Behind the motor of a demolition robot, a structure must carry the oil cooler, power inlet and emergency stop, and hold the plastic covers. It stands on the deck, from which heights count; sideways sizes are from the middle, left positive. The covers' inner faces lie 475.7 mm out at each side and 740.7 mm behind the slewing axis, with rounded corners. The side guards end 595 mm behind it. The 14 kg cooler, with a 490 × 280 mm core, is centred at 550 mm and bolts to two rails, which are welded to the structure's front face 265 mm out at each side. The inlet needs a 72 mm opening at -335 and 550 mm, with four M6 screws 84 mm apart, which pass through into its back box. The stop button needs 22.3 mm at 345 and 520 mm. Rear cover screws sit at ±340 mm, 70 and 660 mm up. Three more on each side hold the side covers, 635, 630 and 625 mm behind the axis and 105, 395 and 675 mm up. A hose clip needs a 6.6 mm hole in the left side, 643 mm behind the axis and 46 mm up. Two roof stays rest on top at 715 mm. Users tug the supply cable, but a clamp under the deck takes the pull. Quantity: 120 a year.

Everything here hangs on one upright surface just inside the covers, so I fold one sheet into a shallow U. It is 4 mm S235, 715 mm high, with an 800 mm back and two short sides that start where the guards end. A flat panel of that height would shake with the cooler on it; the folded sides stiffen it, and they also take the hood's side screws.

The corners are 45° flats, which stay inside the covers' rounded corners and need only plain 45° bends.

The cooler blows through a window of 480 × 270 mm, a little smaller than its core. A second window, 510 × 280 mm, opens onto the motor once the rear cover is off. The covers' screws run into self-clinching nuts in 8.75 mm holes, so the covers can be undone from outside. The inlet's four screw holes have the same size but get no nuts, as its screws pass through them into the back box. The foot is welded to the deck.

The model, in build123d:

```python
"""Rear frame.

x is left and y back from the slewing axis; z counts from the ground, and the deck's top lies at FLOOR, 630 mm up.
"""

import math
from typing import NamedTuple
from build123d import *

class Eye(NamedTuple):
    """A round end of a plate: the outline runs round this circle."""
    x: float
    y: float
    r: float


CLEAR = {3: 3.4, 5: 5.5, 6: 6.6, 8: 9, 10: 11, 12: 13.5, 16: 17.5}  # clearance holes
CLINCH = 8.75
BEND_R = {2: 3, 3: 6, 4: 8, 5: 10, 6: 14, 8: 18, 10: 24, 12: 36}  # inside radius for each thickness
DECK_Z = 605
DECK_T = 25
FLOOR = DECK_Z + DECK_T
HOOD_X = 480
HOOD_REAR = 745
HOOD_R = 80
HOOD_WALL = 4.3
FRAME_SCREWS = [(635, 735), (630, 1025), (625, 1305)]
COVER_HOLES = [(x, z) for x in (-340, 340) for z in (700, 1290)]
SKIRT_T = 4
SKIRT_END = 595
CLIP_SCREW = (643, 676)
COOLER_Z = 1180
INLET_AT = (-335, 1180)
STOP_AT = (345, 1150)
INLET_SCREWS = 42


def polar(r, angle, about=(0, 0)):
    return (about[0] + r * math.cos(math.radians(angle)), about[1] + r * math.sin(math.radians(angle)))


def heading(a, b):
    return math.degrees(math.atan2(b[1] - a[1], b[0] - a[0]))


def four(x, y, about=(0, 0)):
    return [(about[0] + i * x, about[1] + j * y) for i in (-1, 1) for j in (-1, 1)]


def oblong(x0, y0, x1, y1, r=0):
    return [(x0, y0, r), (x1, y0, r), (x1, y1, r), (x0, y1, r)]


def mirrored(half):
    """A whole outline from its half at positive x, given from bottom to top."""
    return [*half, *(Eye(-p.x, p.y, p.r) if isinstance(p, Eye) else (-p[0], *p[1:]) for p in reversed(half))]


def run(points, closed=True):
    """Lines and arcs, anticlockwise, through corners (x, y), rounded corners (x, y, radius) and Eyes."""
    reach = [p.r if isinstance(p, Eye) else 0 for p in points]
    count, lines = len(points), []
    for k in range(count if closed else count - 1):
        a, b, ra, rb = points[k], points[(k + 1) % count], reach[k], reach[(k + 1) % count]
        way = heading(a, b) - math.degrees(math.asin((rb - ra) / math.dist(a[:2], b[:2])))
        lines.append([polar(ra, way - 90, a), polar(rb, way - 90, b), way])
    arcs = {}
    for k in range(0 if closed else 1, len(lines)):
        p, before, after = points[k], lines[k - 1], lines[k]
        turn = (after[2] - before[2]) % 360
        if reach[k]:
            arcs[k] = polar(p.r, before[2] - 90 + turn / 2, p)
        elif len(p) > 2 and p[2]:
            turn -= 360 * (turn > 180)
            side, back = math.copysign(90, turn), p[2] * math.tan(math.radians(abs(turn) / 2))
            before[1], after[0] = polar(-back, before[2], p), polar(back, after[2], p)
            arcs[k] = polar(p[2], before[2] - side + turn / 2, polar(p[2], before[2] + side, before[1]))
    edges = []
    for k, (a, b, _) in enumerate(lines):
        if k in arcs:
            edges.append(Edge.make_three_point_arc(lines[k - 1][1], arcs[k], a))
        if math.dist(a, b) > 1e-6:
            edges.append(Edge.make_line(a, b))
    return Wire(edges)


def shape(points):
    """The face inside an outline."""
    face = Face(run(points))
    return face if face.normal_at().Z > 0 else -face


def prism(points, plane, start, end):
    return Solid.extrude(plane.offset(start) * shape(points), plane.z_dir * (end - start))


def folded(section, thickness, plane, keep, cuts=(), radius=None):
    """Sheet folded along the normal of plane. section is one face of it, with the metal on its left; keep and cuts trim it."""
    corners = [section[0]]
    for a, b, c in zip(section, section[1:], section[2:]):
        corners.append((*b, (radius or BEND_R[thickness]) + thickness * ((heading(b, c) - heading(a, b)) % 360 < 180)))
    skin = Shell([Face.extrude(plane.offset(-2000) * edge, plane.z_dir * 4000) for edge in run([*corners, section[-1]], False).edges()])
    left = plane.from_local_coords(polar(1, heading(*section[:2]) + 90)) - plane.origin
    return thickened(skin, thickness, plane.from_local_coords(section[0]), left, keep, cuts)


def pieces_of(result):
    return list(result.faces()) if result else []


def thickened(skin, thickness, point, way, keep, cuts=()):
    """Trims a folded skin and gives it its thickness, toward way at point."""
    faces = [kept for face in skin.faces() for kept in pieces_of(face & keep)]
    skin = Shell([kept for face in faces for kept in (pieces_of(face.cut(*cuts)) if cuts else [face])])
    flat = min(skin.faces().filter_by(GeomType.PLANE), key=lambda f: abs((f.center() - point).dot(f.normal_at())) + 1 - abs(f.normal_at().dot(way)))
    with BuildPart() as part:
        add(Solid.thicken(skin, math.copysign(thickness, flat.normal_at().dot(way))))
    return part.part


def rod(d, start, way, length):
    return Solid.make_cylinder(d / 2, length, Plane(origin=start, z_dir=way))


def block(x0, x1, y0, y1, z0, z1):
    return Solid.make_box(x1 - x0, y1 - y0, z1 - z0, Plane((x0, y0, z0)))


X = (1, 0, 0)
Y = (0, 1, 0)
XZ = Plane(origin=(0, 0, 0), x_dir=X, z_dir=(0, -1, 0))
HOOD_IN = HOOD_X - HOOD_WALL
REAR_WEB, REAR_CORNER = HOOD_REAR - HOOD_WALL, HOOD_R - HOOD_WALL
REAR_TOP = 1345
INLET_HOLES = four(INLET_SCREWS, INLET_SCREWS, INLET_AT)

half = [(HOOD_IN, SKIRT_END), (HOOD_IN, REAR_WEB - REAR_CORNER), (HOOD_IN - REAR_CORNER, REAR_WEB)]
holes = [(CLINCH, at) for at in COVER_HOLES + INLET_HOLES] + [(72, INLET_AT), (22.3, STOP_AT)]
cuts = [rod(d, (x, 720, z), Y, 40) for d, (x, z) in holes] + [rod(CLINCH, (-500, *at), X, 1000) for at in FRAME_SCREWS]
cuts += [prism(outline, XZ, -760, -720) for outline in (oblong(-240, COOLER_Z - 135, 240, COOLER_Z + 135, 20), oblong(-280, 700, 230, 980, 30))]

result = folded(mirrored(half), SKIRT_T, Plane.XY, block(-500, 500, 500, 800, FLOOR, REAR_TOP), [*cuts, rod(CLEAR[6], (HOOD_X - 20, *CLIP_SCREW), X, 30)])
```
